Visible from the key side of a glass door, this part hides a cast lock body 113 x 71 mm at its rim, 19 mm deep and narrowing 1.5 degrees a side, centred on (8, 0) from the cylinder's axis, X toward the bolt and Y up. The glass lies 1.5 mm beyond the body's rim and no metal may come within 1 mm of it; the bolt, 15 mm high and 10.5 mm thick with its axis 8.4 mm behind the rim, rests with its tip at X = 65.5, and the cover has to go on past it. A profile cylinder (17 mm round, 10 mm web to X -24.5) comes through the face, M3 dog-point screws in the body end at Y = ±36.5, at X 50.5 above and -3 below, 4.5 mm behind the rim, and a plastic frame is fixed outside by 2.9 mm tapping screws from within at (11.5, -9) and (-39.5, 9), whose heads lie in pockets 6.6 mm wide and 2.8 mm deep in the body's face; 30,000 a year, wiped clean indoors.

A box this deep with crisp corners is easier folded than drawn, and every opening can then be pierced while the strip is flat. It is 304 stainless, 0.8 mm thick, made in a progressive die and brushed.

Outside it measures 115 x 73 x 20 mm. That gives 0.2 mm a side round the body's rim, and the cover's own rim ends 1.3 mm from the glass. The inside bend radius equals the sheet's thickness. Small 1.6 mm reliefs at the face's corners let the four walls fold, with 0.2 mm seams between them.

The bolt's notch is 17.6 mm wide and runs 14.7 mm in from the rim. It is open at the rim because the cover slides on past the bolt's tip.

The dog-point screws stand flush in 3.2 mm square windows with rounded corners, and so hold the cover. The cylinder's opening has 0.3 mm of play, and two 3.2 mm holes take the frame's screws.

The part in FreeCAD (millimetres):

```python
"""Deep cover."""

import math

import FreeCAD as App
import Part
from FreeCAD import Vector

LENGTH = 115
HEIGHT = 73
DEEP = 20
EDGE = 65.5  # from the cylinder's axis to the bolt end
MIDDLE = EDGE - LENGTH / 2
SHEET = 0.8
SEAM = 0.2
NOTCH_W, NOTCH_DEPTH = 17.6, 14.7
GRUB_X, GRUB_FROM_RIM, GRUB_WINDOW, WINDOW_R = EDGE - 15, 4.7, 3.2, 0.8
GRUBS = [(GRUB_X, 1), (-3, -1)]  # X and side of a cover's two screws, staggered so that it cannot rock
CARRIER_HOLE = 3.2
CARRIER_SCREWS = [(11.5, -9), (-39.5, 9)]
ROUND_D = 17
WEB_W = 10
PROFILE_L = 33
OPENING_PLAY = 0.3
WEB_END = ROUND_D / 2 - PROFILE_L


def block(length, width, height, base):
    """A box standing on the centre of its bottom face."""
    return Part.makeBox(length, width, height, base - Vector(length / 2, width / 2, 0))


def corners(length, width, z):
    return [
        Vector(MIDDLE + i * length / 2, j * width / 2, z)
        for i in (-1, 1)
        for j in (-1, 1)
    ]


def profile(height, play=0):
    """The cylinder's outline, or an opening for it."""
    r = WEB_W / 2 + play
    x = WEB_END - play + r
    end = Part.Arc(Vector(x, r, 0), Vector(x - r, 0, 0), Vector(x, -r, 0)).toShape()
    sides = Part.makePolygon([Vector(x, -r, 0), Vector(0, -r, 0), Vector(0, r, 0), Vector(x, r, 0)])
    web = Part.Face(Part.Wire([end] + sides.Edges)).extrude(Vector(0, 0, height))
    return Part.makeCylinder(ROUND_D / 2 + play, height).fuse(web).removeSplitter()


def window(x, side, z):
    body = block(GRUB_WINDOW, 4 * SHEET, GRUB_WINDOW, Vector(x, side * HEIGHT / 2, z - GRUB_WINDOW / 2))
    return body.makeFillet(WINDOW_R, [e for e in body.Edges if e.BoundBox.YLength > SHEET])


bend = 2 * SHEET


def box(inset):
    body = block(LENGTH - 2 * inset, HEIGHT - 2 * inset, DEEP, Vector(MIDDLE, 0, inset))
    return body.makeFillet(bend - inset, [e for e in body.Edges if e.BoundBox.ZMax < inset + 0.01])


cover = box(0).cut(box(SHEET))

for z, mitre in (0, 0), (SHEET, 36):  # bend reliefs
    top = bend - SHEET * math.tan(math.radians(mitre))
    relief = Part.makeWedge(-bend, 0, -bend, -top, -top, bend, SHEET, bend, top, top)
    relief = relief.rotated(Vector(0, 0, 0), Vector(1, 0, 0), 90)
    cover = cover.cut([relief.translated(p) for p in corners(LENGTH, HEIGHT, z)])

cover = cover.cut(  # corner seams
    [
        block(SEAM, SHEET, DEEP, p)
        for p in corners(LENGTH - 2 * SHEET - SEAM, HEIGHT - SHEET, bend)
    ]
)

cover = cover.cut(block(2 * bend, NOTCH_W, NOTCH_DEPTH, Vector(EDGE, 0, DEEP - NOTCH_DEPTH)))

for x, side in GRUBS:
    cover = cover.cut(window(x, side, DEEP - GRUB_FROM_RIM))

cover = cover.cut(profile(SHEET, OPENING_PLAY))
for x, y in CARRIER_SCREWS:
    cover = cover.cut(Part.makeCylinder(CARRIER_HOLE / 2, 2 * DEEP, Vector(x, y, -DEEP)))

result = cover.removeSplitter()
Part.show(result)
```
